We need a support that lifts a battery tray above the drive wheels of an indoor robot, 200 a year. The datum is the middle of its footprint on the steel bottom plate, x forward, y left. The plate has four M5 threads at x ±89, y ±40. The tray, of 1.5 mm steel, is 157 mm long in x and 301 in y. Its flat underside must lie 76.5 mm above the plate, and it never comes off this support again. Battery, tray and clamps weigh about 11 kg. Cable clips stand on the plate from 66 mm outward on both sides in y. The support is screwed down from above with its tray already on it.

The tray needs a flat seat at 76.5 mm and four fixings, which one bent strip gives. I laser-cut it from 2 mm electrogalvanised DC01 (DC01+ZE) and bend it four times to a hat. It is 130 mm wide, so its edges stay 1 mm inside the cable clips.

The legs stand 140 mm apart between their middles. Taken as a simple beam, the top sees 108 N x 140 / 8 over 130 x 2² / 6 mm³, or 22 N/mm², so 2 mm is ample. The feet turn outward to 200 mm overall. Their 5.5 mm holes at ±89 lie 10.5 mm outside the tray's edge, where a driver reaches the screws from above.

The tray is spot welded to the flat top. Zinc plating the two together afterwards would trap acid in the lap between them, which later seeps out and rusts the joint. So the tray too is cut from electrogalvanised sheet, and the weld marks are touched up with zinc paint. The cut edges stay bare, which is good enough indoors.

The model, in CadQuery:

```python
"""Battery stand."""

import cadquery as cq

SHEET = 1.5
BOTTOM_T = 5
BOTTOM_Z = 65
FLOOR_Z = BOTTOM_Z + BOTTOM_T
BATTERY_Z = 148
BRACKET_T = 2
STAND_W, STAND_LEG_X, STAND_FOOT, STAND_HOLES = 130, 70, 30, (178, 80)
CLEAR = {3: 3.4, 4: 4.5, 5: 5.5, 6: 6.6, 8: 9}

foot_x, top_z = STAND_LEG_X + STAND_FOOT, BATTERY_Z - SHEET - FLOOR_Z
leg_in, leg_out = STAND_LEG_X - BRACKET_T / 2, STAND_LEG_X + BRACKET_T / 2
half = [
    (leg_in, top_z - BRACKET_T),
    (leg_in, 0),
    (foot_x, 0),
    (foot_x, BRACKET_T),
    (leg_out, BRACKET_T),
    (leg_out, top_z),
]

stand = (
    cq.Workplane("XZ")
    .polyline([*half, *[(-x, z) for x, z in half[::-1]]])
    .close()
    .extrude(STAND_W / 2, both=True)
)

# inside, then outside of the bends
stand = stand.edges("|Y and (not (<Z or >Z or <X or >X))").fillet(BRACKET_T)
stand = stand.edges("(|Y and (<Z or >Z)) and (not (<X or >X))").fillet(2 * BRACKET_T)

stand = (
    stand.copyWorkplane(cq.Workplane("XY", origin=(0, 0, BRACKET_T)))
    .rarray(*STAND_HOLES, 2, 2)
    .hole(CLEAR[5])
)

result = stand
```
